Design the starboard float of an uncrewed survey boat. Datum: x aft from the bow, y outboard from the float's centre plane, z up from the ground. All sizes in mm.

- Three beams bolt to the inboard face, y −125: four M8 each, 60 x 40 pattern, centred at x/z 455/210 (tilted 4.5°, higher forward), 905/198 and 1,360/198. The outer two beams have slots that let their bolts shift 7 mm each way along the float.
- Thruster: four M5 at x 1,325 and 1,393, y ±41, z 128. Its fairing begins at x 1,255.
- Propeller skid: four M5 at x 1,427 and 1,463, y ±84, z 128.
- Motor-lead clips: M5 underneath at x 1,291, y −75, and inboard at x 1,279, z 180.
- 25 mm carrying bars end at y −62 (x 230, z 210) and y −95 (x 1,455, z 220).
- A leak probe, with a bush for a 12 mm hole, enters from above at x 700, y −76.
- Closed-cell foam is poured into both ends after moulding, forward of x 560 and aft of x 1,020. The bilge between them stays open.

It carries half of 65 kg, takes groundings and sun, and must drain. The deck is at z 264. Limits: length 1,700, outboard y 183. Make 60 a year.

Many fixings below the deck and no leaks call for a one-piece shell. I rotationally mould it in HDPE with a 5 mm skin; at 60 a year that avoids an injection tool. The 12 M8 and 10 M5 inserts are blind and moulded in, each with a square waist that the skin fills to hold it against pull and torque. The moulding's 1% can shift the outer beams' inserts by 4.6 mm from the middle beam's, and 30 K by another 2 mm; the beams' slots take both.

The float is 1,500 mm long and 250 mm wide, with its keel at z 68 and deck at z 260. Half of 65 kg needs 32.5 litres: over an effective metre of length that is 130 mm of immersion, which leaves about 60 mm of side.

The bottom rises from x 970 to a flat pad at z 128 for the thruster. A 40 mm wide skeg reaches the ground and ends at x 1,235, 20 mm ahead of the fairing, so it grounds first. The carrying bars enter closed 25.5 mm sockets. Only two holes go through: a 16 mm drain in the keel and the 12 mm probe hole. The hollow skeg reaches 68 mm below the drain's inner edge and would trap about 0.3 litres, so the aft foam must fill it before the float is used; the open bilge then drains through the keel with the bow lifted.

CAD program (CadQuery, mm):

```python
"""Starboard hull."""

import math
import cadquery as cq

LENGTH, HULL_Y, HULL_W, HULL_WALL = 1500, 242, 250, 5
DECK_Z = 260
KEEL_Z, PAD_Z, RUN_X = 68, 128, (970, 1260)  # the bottom rises aft to a flat pad for the thruster
SKEG, SKEG_W, SKEG_R = [(900, 125), (1150, 0), (1235, 0), (1235, 160), (900, 160)], 40, (24, 16, 8)  # side view, width, radii of corners, edges and root
SHEER_X, SHEER_R, ROCKER_R = 590, 2300, 1450
EDGE_R, STERN_R, BILGE_R, ENTRY = 16, 24, 18, 20
WATERLINES = [(50, 190, 14, 560, 52), (80, 130, 24, 500, 88), (110, 78, 34, 450, 111), (140, 40, 44, 410, 123), (170, 14, 52, 385, 125), (200, 1, 56, 375, 125),
              (230, 1, 55, 375, 125), (260, 7, 48, 385, 125), (290, 19, 37, 400, 125), (320, 38, 26, 420, 125), (350, 64, 18, 440, 125)]
TUNNEL = HULL_Y - HULL_W / 2
DRAIN_X = 940
DRAIN_D = 16
LEAK_AT = (700, 166)
LEAK_D = 12
GRIP_D = 25
GRIP_PLAY = 0.5
GRIP_END = 2
BOW_GRIP, STERN_GRIP = (230, 210, 180), (1455, 220, 147)  # x, z and half length of the bars to carry and tow by
PLATE, FLOOR_Z, BEND_X, RISE = 2.5, 264, 610, 4.5
FLOOR = FLOOR_Z + PLATE
FORE = cq.Location((BEND_X, 0, FLOOR + PLATE)) * cq.Location((0, 0, 0), (0, 1, 0), RISE) * cq.Location((0, 0, -PLATE))  # top of the foredeck, which follows the sheer
BEAM_BOLTS = [(x, z) for z in (-46, -86) for x in (-30, 30)]
FORE_BEAM_X = -150
BEAMS = [FORE * cq.Location((FORE_BEAM_X, 0, -PLATE)), cq.Location((905, 0, FLOOR_Z)), cq.Location((1360, 0, FLOOR_Z))]
HULL_INSERT = (8, 16, 18)
FOOT_INSERT = (5, 11, 14)
INSERT_WAIST = (2, 5)  # from and to, below its face
PIN_R, BOSS_R = 3, 2  # at the closed end of a socket or an insert, and where the melt gathers round its root
POD_X = 1318
FOOT_SCREWS = [(y, z) for y in (-41, 41) for z in (7, 75)]
SKID_SCREWS = [(x, y) for x in (1427, 1463) for y in (-84, 84)]
MOTOR_LEAD, LEAD_CLIP = 9, (12, 1.5, 14)  # 3 x 2.5 mm2; a clip's width, thickness, and reach from its screw
LEAD_RISE, LEAD_X = (POD_X - 55, HULL_Y - 27), 1293  # where the lead meets the hull, behind the skeg, and where it climbs the tunnel's side
DOWN = (0, 0, -1)


def frame(at, way, x_dir=(1, 0, 0)):
    return cq.Location(cq.Plane(at, x_dir, way))


def spot(place, x=0, y=0, z=0):
    return (place * cq.Location((x, y, z))).toTuple()[0]


def waterlines(inset):
    """The hull's waterlines, moved inward square to the skin."""
    lean, rows = math.sin(math.radians(ENTRY)), []
    for k, (z, stem, r, shoulder, half) in enumerate(WATERLINES):
        below, above = WATERLINES[max(k - 1, 0)], WATERLINES[min(k + 1, len(WATERLINES) - 1)]
        d_stem, d_r, _, d_half = ((v - u) / (above[0] - below[0]) for u, v in zip(below[1:], above[1:]))
        front, cheek, side = (inset * math.hypot(1, s) for s in (d_stem, d_r - (d_stem + d_r) * lean, d_half))
        rows.append((z, stem + front, r - front + (front - cheek) / (1 - lean), shoulder, half - side))
    return rows


def waterline(z, stem, r, shoulder, half, inset):
    entry, end, corner = math.radians(ENTRY), LENGTH - inset, STERN_R - inset
    x, y = stem + r - r * math.sin(entry), r * math.cos(entry)
    cheek = x + (half - y) / math.tan(entry)
    return (
        cq.Workplane("XY", origin=(0, 0, z))
        .moveTo(x, -y)
        .threePointArc((stem, 0), (x, y))
        .bezier([(x, y), (cheek, half), (shoulder, half)])
        .lineTo(end - corner, half)
        .tangentArcPoint((end, half - corner), relative=False)
        .lineTo(end, corner - half)
        .tangentArcPoint((end - corner, -half), relative=False)
        .lineTo(shoulder, -half)
        .bezier([(shoulder, -half), (cheek, -half), (x, -y)])
        .close()
        .val()
    )


def arc_point(x, z, r, angle):
    """A point on the arc round (x, z), so many degrees forward of its lowest point."""
    return x - r * math.sin(math.radians(angle)), z - r * math.cos(math.radians(angle))


def hull_body(inset=0):
    sections = [waterline(*row, inset) for row in waterlines(inset)]
    run = 2 * math.atan2(PAD_Z - KEEL_Z, RUN_X[1] - RUN_X[0])
    run_r = (RUN_X[1] - RUN_X[0]) / 2 / math.sin(run)
    sheer = [arc_point(SHEER_X, DECK_Z + SHEER_R, SHEER_R + inset, angle) for angle in (16, 8, 0)]
    profile = (
        cq.Workplane("XZ", origin=(0, HULL_W, 0))
        .moveTo(*sheer[0])
        .threePointArc(sheer[1], sheer[2])
        .lineTo(LENGTH + 20, DECK_Z - inset)
        .lineTo(LENGTH + 20, PAD_Z + inset)
        .lineTo(RUN_X[1], PAD_Z + inset)
        .tangentArcPoint(arc_point(RUN_X[0], KEEL_Z + run_r, run_r - inset, -math.degrees(run)), relative=False)
        .tangentArcPoint((RUN_X[0], KEEL_Z + inset), relative=False)
        .lineTo(SHEER_X, KEEL_Z + inset)
        .tangentArcPoint(arc_point(SHEER_X, KEEL_Z + ROCKER_R, ROCKER_R - inset, 25), relative=False)
        .close()
        .extrude(2 * HULL_W)
    )
    body = cq.Workplane(obj=cq.Solid.makeLoft(sections)).intersect(profile)
    for up, r in ((1, EDGE_R), (-1, BILGE_R)):
        faces = body.faces("%PLANE or %CYLINDER").filter(lambda f: up * f.normalAt().z > 0.85)
        edges = [e for f in faces.vals() for e in f.Edges()]
        rim = [e for e in edges if sum(e.isSame(other) for other in edges) == 1]
        body = body.newObject(rim).fillet(r - inset)
    return body


def skeg(inset):
    """The boat stands on it ashore, and rides up on it aground."""
    half = SKEG_W / 2 - inset
    profile = cq.Workplane("XZ", origin=(0, half, 0)).polyline(SKEG).close()
    if inset:
        profile = profile.offset2D(-inset, "intersection")
    return (
        profile.extrude(2 * half)
        .edges("|Y").filter(lambda e: e.Center().z < KEEL_Z).fillet(SKEG_R[0] - inset)
        .faces("|Y").edges().filter(lambda e: e.BoundingBox().zmin < KEEL_Z).fillet(SKEG_R[1] - inset)
    )


def beam_bolts(side, beams=BEAMS):
    """Places on a hull's inner side, z pointing into the tunnel."""
    return [frame(spot(beam, x, side * TUNNEL, z), (0, -side, 0)) for beam in beams for x, z in BEAM_BOLTS]


def foot_bolts(side):
    return [frame((POD_X + z, side * HULL_Y + y, PAD_Z), DOWN) for y, z in FOOT_SCREWS]


def skid_bolts(side):
    return [frame((x, side * HULL_Y + y, PAD_Z), DOWN) for x, y in SKID_SCREWS]


LEAD_OFF = MOTOR_LEAD / 2 + LEAD_CLIP[1]


def lead_run(side):
    """The ends of the motor lead's run across the hull's bottom."""
    return cq.Vector(LEAD_RISE[0], side * LEAD_RISE[1], PAD_Z - LEAD_OFF), cq.Vector(LEAD_X, side * (TUNNEL - LEAD_OFF), PAD_Z - LEAD_OFF)


def clip_bolts(side):
    """One under the hull and one on its inner side; x points at the lead."""
    a, b = lead_run(side)
    middle = (a + b) * 0.5 + cq.Vector(0, 0, LEAD_OFF)
    under_hull = frame(middle.toTuple(), DOWN, (b - a).cross(cq.Vector(0, 0, side)).toTuple())
    beside = frame((b.x, side * TUNNEL, 180), (0, -side, 0))
    return [place * cq.Location((-LEAD_CLIP[2], 0, 0)) for place in (under_hull, beside)]


def drain(side):
    return frame((DRAIN_X, side * HULL_Y, KEEL_Z), DOWN)


def hull_holes(side):
    """Place in the hull's own frame and diameter of each drilled hole."""
    holes = [(drain(side), DRAIN_D), (cq.Location((LEAK_AT[0], side * LEAK_AT[1], DECK_Z)), LEAK_D)]
    return [(cq.Location((0, -side * HULL_Y, 0)) * place, d) for place, d in holes]


def insert_body(d, across, length, out=0):
    """The skin fills its square waist and its knurl, which take the screw's pull and torque."""
    start, end = INSERT_WAIST
    waist = cq.Workplane("XY", origin=(0, 0, -end)).rect(d + 3, d + 3).extrude(end - start).edges("|Z").fillet(1.5)
    groove = cq.Workplane("XY", origin=(0, 0, -end)).circle(across).extrude(end - start).cut(waist)
    return (
        cq.Workplane("XY", origin=(0, 0, out))
        .circle(across / 2)
        .extrude(-length - out)  # the knurl is left out
        .edges("<Z")
        .fillet(PIN_R)
        .cut(groove)
    )


def insert_seats(side):
    """Place in the hull's own frame and size of each moulded-in insert. All are blind: no fixing pierces the hull."""
    seats = [(place, HULL_INSERT) for place in beam_bolts(side)] + [(place, FOOT_INSERT) for place in foot_bolts(side) + clip_bolts(side) + skid_bolts(side)]
    return [(cq.Location((0, -side * HULL_Y, 0)) * place, size) for place, size in seats]


def hull_inserts(side, out=2):
    """The room that the inserts keep free in the skin."""
    bodies = {size: insert_body(*size, out).val() for size in (HULL_INSERT, FOOT_INSERT)}
    return cq.Workplane("XY").newObject([bodies[size].moved(place) for place, size in insert_seats(side)])


def mould_pins(side, skin=0):
    """The pins for the grips' sockets, or the skin that builds up on them and on the inserts."""
    pins = [(frame((x, side * (TUNNEL - HULL_Y), z), (0, -side, 0)), GRIP_D + GRIP_PLAY, half + GRIP_END - TUNNEL) for x, z, half in (BOW_GRIP, STERN_GRIP)]
    if skin:
        pins += [(place, across, length) for place, (_, across, length) in insert_seats(side)]
    solids = []
    for place, d, depth in pins:
        pin = (
            cq.Workplane("XY", origin=(0, 0, 2))
            .circle(d / 2 + skin)
            .extrude(-2 - depth - skin)
            .edges("<Z")
            .fillet(PIN_R + skin)
        )
        solids.append(pin.val().moved(place))
    return cq.Workplane("XY").newObject(solids)


def seams(body, *parts):
    """The edges along which the parts of a body meet, away from the edges of the parts themselves."""
    own = cq.Compound.makeCompound([e for part in parts for e in part.edges().vals()])
    return body.edges().filter(lambda e: cq.Vertex.makeVertex(*e.positionAt(0.5).toTuple()).distance(own) > 0.01)


def pontoon(side, inset=0):
    """The outer shape, or the room so far inside it."""
    body, fin, pins = hull_body(inset), skeg(inset), mould_pins(side, inset)
    whole = seams(body.union(fin), body, fin).fillet(SKEG_R[2] + inset)
    pinned = whole.cut(pins)
    if inset:
        pinned = seams(pinned, whole, pins).fillet(BOSS_R + HULL_WALL - inset)
    return pinned


side = 1

outer, room, inserts = pontoon(side), pontoon(side, HULL_WALL), hull_inserts(side)
result = outer.cut(inserts).cut(room)
for place, d in hull_holes(side):
    drill = cq.Workplane("XY", origin=(0, 0, 1)).circle(d / 2).extrude(-2 * HULL_WALL)
    result = result.cut(cq.Workplane(obj=drill.val().moved(place)))
```
